A motor's rear cover must keep dust and water jets out of the connector room, at up to 105 °C, and seal again after service.

Positions are in mm from the motor's axis, y up.

- Joint face of the housing: a 174 mm round with four flats 89 mm from the axis. The top flat runs from x = -52 to 38.5; the others repeat it every 90°.
- Room inside: 160 mm round, cut flat at y = -68, with a 16 mm screw boss at (81, 0).
- M5 screws at (-44, 81), (-81, -44), (44, -81), (81, 44) and (81, 0). Each has a steel washer, 10 mm across and 1 mm thick, that stops the cover 1 mm off the face.
- Two 4 mm dowels at (±82, 24).
- The gasket must stay in place while the cover is off.
- Quantity: 2,000 a year.

Two cast faces held 1 mm apart need something soft that fills the gap at low screw force. Closed-cell silicone sponge does this and stands the heat. It is 1.5 mm thick, so the washers stop it at a squeeze of one third, however hard the screws are pulled.

A steel-rule die cuts it from sheet in one stroke. Its outer edge is flush with that of the joint face, so the squeezed sponge may bulge a little past it, which does not harm the seal. The inner edge follows the connector room.

The sponge grips the washers, so that they do not fall out when the cover comes off, and the dowels, which hold the gasket in the same way. For this its holes are 1 mm smaller than what they hold: 9 and 3 mm. With holes only 0.1 mm smaller it might grip neither: an M5 washer to ISO 7089 can be as small as 9.64 mm, and a hole die-cut in sponge can come out some 0.5 mm too wide. At 9.5 and 3.5 mm the holes are still 0.14 mm smaller than the smallest washer and 0.5 mm smaller than the dowels. About 3.5 mm of sponge remains round each screw hole at the narrowest place.

CAD program (FreeCAD, mm):

```python
"""Cover gasket."""

import math
import FreeCAD as App
import Part
from FreeCAD import Vector

SIDE = 180
BARREL_D = 176  # the corners are relieved down to this, so that a key reaches the mounting screws
PLAIN_RIB, SCREW_RIB = 53, 54  # each flat ends in a plain rib and in one that takes a body screw
RIB_R, RIB_ROOT_R = 5, 3
DOWEL_D = 4
WASHER = {5: (5.3, 10, 1), 10: (10.5, 20, 2)}  # ISO 7089
CHANNEL_AT, CHANNEL_EDGE_R = (39.5, 74.5), 2  # the channel that each rear screw lies in
CHAMBER_D = 160
CHAMBER_FLAT = 68
GASKET_T = 1.5
GASKET_INSET = 1
GASKET_GRIP = 1  # the holes are so much smaller than the washers and dowels that they hold
COVER_SCREW = 5
COVER_BOSS_D = 16
COVER_SCREW_AT, FIFTH_SCREW_AT = (-44, 81), (81, 0)
COVER_PIN_AT = (82, 24)
HALF = SIDE / 2


def polar(radius, degrees):
    return radius * math.cos(math.radians(degrees)), radius * math.sin(math.radians(degrees))


def turned_by(point, degrees):
    c, s = polar(1, degrees)
    return point[0] * c - point[1] * s, point[0] * s + point[1] * c


def pinwheel(point):
    return [turned_by(point, 90 * k) for k in range(4)]


COVER_SCREWS = [*pinwheel(COVER_SCREW_AT), FIFTH_SCREW_AT]
COVER_PINS = [(side * COVER_PIN_AT[0], COVER_PIN_AT[1]) for side in (1, -1)]


def upright_edges(shape):
    return [e for e in shape.Edges if e.BoundBox.XLength < 0.01 and e.BoundBox.YLength < 0.01]


def near(edges, points):
    return [e for e in edges if any(math.dist((e.CenterOfMass.x, e.CenterOfMass.y), p) < 0.01 for p in points)]


def barrel_corners(shape, radius):
    return [e for e in upright_edges(shape) if abs(math.hypot(e.CenterOfMass.x, e.CenterOfMass.y) - radius) < 0.01]


def cylinder(diameter, point=(0, 0)):
    return Part.makeCylinder(diameter / 2, GASKET_T, Vector(point[0], point[1], -GASKET_T))


def rear_outline(inset):
    """The housing's outline at its front end, with a channel for each rear screw; its draft makes the joint face 1 mm smaller all round."""
    wall, floor = (c - inset for c in CHANNEL_AT)
    plain, screw, half = PLAIN_RIB - inset, SCREW_RIB - inset, HALF - inset
    points = [(-plain, 0), (screw, 0), (screw, floor), (wall, floor), (wall, half), (-plain, half), (-plain, 0)]
    profile = Part.Face(Part.makePolygon([Vector(x, y, -GASKET_T) for x, y in points]))
    flat = profile.extrude(Vector(0, 0, GASKET_T))
    flats = [flat.rotated(Vector(0, 0, 0), Vector(0, 0, 1), 90 * k) for k in range(4)]
    outline = cylinder(BARREL_D - 2 * inset).multiFuse(flats).removeSplitter()
    # an inset widens the hollow radii and tightens the outer ones
    outline = outline.makeFillet(RIB_ROOT_R + inset, barrel_corners(outline, BARREL_D / 2 - inset))
    outline = outline.makeFillet(RIB_R - inset, near(upright_edges(outline), pinwheel((-plain, half))))
    channel_edges = near(upright_edges(outline), pinwheel((wall, half)) + pinwheel((screw, floor)))
    return outline.makeFillet(CHANNEL_EDGE_R - inset, channel_edges)


def chamber_outline():
    """The room for resolver and sockets, flat over the harness's entry."""
    outline = cylinder(CHAMBER_D)
    outline = outline.cut(Part.makeBox(SIDE, HALF, GASKET_T, Vector(-HALF, -CHAMBER_FLAT - HALF, -GASKET_T)))
    outline = outline.cut(cylinder(COVER_BOSS_D, FIFTH_SCREW_AT))
    corners = [
        e
        for e in upright_edges(outline)
        if e.CenterOfMass.x > CHAMBER_D / 2 - COVER_BOSS_D or e.CenterOfMass.y < -CHAMBER_FLAT + 0.01
    ]
    return outline.makeFillet(RIB_R, corners)


GASKET_HOLE = WASHER[COVER_SCREW][1] - GASKET_GRIP

gasket = rear_outline(GASKET_INSET).cut(chamber_outline())
for point in COVER_SCREWS:
    gasket = gasket.cut(cylinder(GASKET_HOLE, point))
for point in COVER_PINS:
    gasket = gasket.cut(cylinder(DOWEL_D - GASKET_GRIP, point))

result = gasket
Part.show(result)
```
